A household key for a lockable window handle, turned half a turn between finger and thumb and kept on a key ring.

- Keyway: 2.2 x 5.15 mm at its bottom, 17 mm deep from the plug's face. Its walls slope 0.6°, wider at the mouth. A ward 1.3 mm wide, 1 mm off the middle toward one edge, stands to 0.65 mm from the mid-plane. It is on the right-hand wall, looking into the keyway with that edge down.
- The key stops on the plug's 14 mm face, which has a 5 mm dish in it.
- Five sprung wafers, 1 mm thick, at 3.6, 5.9, 8.2, 10.5 and 12.8 mm from the face. They rest on the edge opposite the ward, 2.5 mm from the middle where uncut. Key out, their windows' edges lie between 0.15 and 1.25 mm from the middle.
- Code here: 0.55, 1.1, 0, 1.1, 0.55 mm deep. More than 200 other codes are needed.
- Torque: 1 Nm at most.
- 200,000 a year, in all codes.

All codes share one blank, stamped from 2 mm C45 strip and coined; only the milling of the cuts differs. That keeps 200 codes down to one press tool.

The blade is 5 mm wide and 16.7 mm long. Its tip slopes at about 45° from below the lowest wafer edge, so it lifts the wafers one after another. The cuts have 1.5 mm floors for the 1 mm wafers and 45° flanks, over which the wafers ride when the key is drawn out. The back edge follows the keyway's slope.

A groove 1.5 mm wide and 0.45 mm deep passes the ward. If the thinnest section, 3.9 x 1.55 mm, took the whole 1 Nm, it would see about 410 MPa in shear, so the key is hardened, then nickel plated.

The shoulder is 11 mm wide and bridges the dish. The bow widens to about 28 mm, which gives the thumb leverage, and its edges are bevelled. The ring hole is 6.4 mm, wide enough to punch cleanly.

The part in FreeCAD (millimetres):

```python
"""Key."""

import FreeCAD as App
import Part
from FreeCAD import Vector
from math import radians, sin, tan

PIN_DRAFT = 0.6
HEAD_T = 0.9
CUTS, CODE = {"A": 0, "B": 0.55, "C": 1.1}, "BCACB"  # depths of the key's cuts, and their order
WAFER_Z = [-2.7 - 2.3 * k for k in range(len(CODE))]
KEY_T, KEY_NECK, BOW_HOLE, BOW_HOLE_X, BOW_EDGE = 2, 5.5, 6.4, 16, 0.25
BOW = [(3.5, KEY_NECK, 1.5), (7, 13.3, 2.5), (17, 14.2, 2), (22.8, 0, 18)]  # half of it: x, y, corner radius
BORDER_IN, BORDER_DEPTH = 1.1, 0.15
BLADE_W, BLADE_L, CUT_FLAT, CUT_H = 5, 16.7, 1.5, 1.3
KEY_CUTS = [(z - HEAD_T, BLADE_W / 2 - CUTS[cut]) for z, cut in zip(WAFER_Z, CODE) if CUTS[cut]]
WARD_Y, WARD_W, WARD_DEPTH, WARD_R = -1, 1.5, 0.45, 5


def lean(height, angle):
    return height * tan(radians(angle))


def rounded(corners):
    """A wire from corners (x, y, radius)."""
    points = [Vector(x, y, 0) for x, y, _ in corners]
    bends = []
    for i, (_, _, radius) in enumerate(corners):
        corner = points[i]
        back = (points[i - 1] - corner).normalize()
        ahead = (points[(i + 1) % len(points)] - corner).normalize()
        half = back.getAngle(ahead) / 2
        reach = radius / tan(half)
        middle = corner + (back + ahead).normalize() * (radius / sin(half) - radius)
        bends.append((corner + back * reach, middle, corner + ahead * reach))
    edges = []
    for i, (start, middle, end) in enumerate(bends):
        if corners[i][2]:
            edges.append(Part.Arc(start, middle, end).toShape())
        edges.append(Part.LineSegment(end, bends[(i + 1) % len(bends)][0]).toShape())
    return Part.Wire(edges)


def both_sides(half):
    return [(x, -y, r) for x, y, r in half if y] + half[::-1]


def plate(outline, thickness):
    """Centred on z = 0."""
    face = Part.Face(outline)
    face.translate(Vector(0, 0, -thickness / 2))
    return face.extrude(Vector(0, 0, thickness))


def key_blade():
    """Its back slopes with the keyway's wall."""
    half = BLADE_W / 2
    return rounded([(0, half, 0), (3.2 - BLADE_L, half, 0), (-BLADE_L - 0.3, -1, 0.8), (1.2 - BLADE_L, -half, 0.8), (0, -half - lean(BLADE_L, PIN_DRAFT), 0)])


def key_bow(start=0):
    return rounded(both_sides([(start, KEY_NECK, 0), *BOW]))


def bow_border():
    outline = rounded(both_sides([(*BOW[0][:2], 3), *BOW[1:]]))
    return outline.makeOffset2D(-BORDER_IN).Wires[0]


def key_blank():
    """Coined, with its blade uncut."""
    border = bow_border()
    border.translate(Vector(0, 0, KEY_T / 2))
    start, edge = border.OrderedVertexes[0], border.OrderedEdges[0]
    up = Vector(0, 0, BORDER_DEPTH)
    side = up.cross(edge.tangentAt(edge.parameterAt(start)))
    corners = [start.Point + step for step in (up, side, -up, -side)]
    line = border.makePipeShell([Part.makePolygon(corners + corners[:1])], True, False)

    bow = plate(key_bow(start=-2), KEY_T)
    bow = bow.cut(Part.makeCylinder(BOW_HOLE / 2, KEY_T, Vector(BOW_HOLE_X, 0, -KEY_T / 2)))
    bow = bow.makeChamfer(BOW_EDGE, [e for e in bow.Edges if abs(e.CenterOfMass.z) > KEY_T / 4])
    bow = bow.cut(Part.makeBox(3, 3 * KEY_NECK, 3 * KEY_T, Vector(-3, -1.5 * KEY_NECK, -1.5 * KEY_T)))
    bow = bow.cut(line)
    bow = bow.cut(line.mirror(Vector(0, 0, 0), Vector(0, 0, 1)))
    return bow.fuse(plate(key_blade(), KEY_T)).removeSplitter()


key = key_blank()
for x, y in KEY_CUTS:  # the code
    outline = Part.makePolygon([
        Vector(x - CUT_FLAT / 2, y, 0),
        Vector(x + CUT_FLAT / 2, y, 0),
        Vector(x + CUT_FLAT / 2 + CUT_H, y + CUT_H, 0),
        Vector(x - CUT_FLAT / 2 - CUT_H, y + CUT_H, 0),
        Vector(x - CUT_FLAT / 2, y, 0),
    ])
    key = key.cut(plate(outline, 2 * KEY_T))

# groove for the ward
side_y = WARD_Y - WARD_W / 2
top = WARD_DEPTH - KEY_T / 2
low = top - WARD_R
sides = Part.makePolygon([
    Vector(WARD_R, side_y, low),
    Vector(-BLADE_L, side_y, low),
    Vector(-BLADE_L, side_y, top),
    Vector(0, side_y, top),
])
runout = Part.Arc(
    Vector(0, side_y, top),
    Vector(WARD_R * sin(radians(45)), side_y, low + WARD_R * sin(radians(45))),
    Vector(WARD_R, side_y, low),
).toShape()
ward = Part.Face(Part.Wire(sides.Edges + [runout])).extrude(Vector(0, WARD_W, 0))

result = key.cut(ward).removeSplitter()
Part.show(result)
```
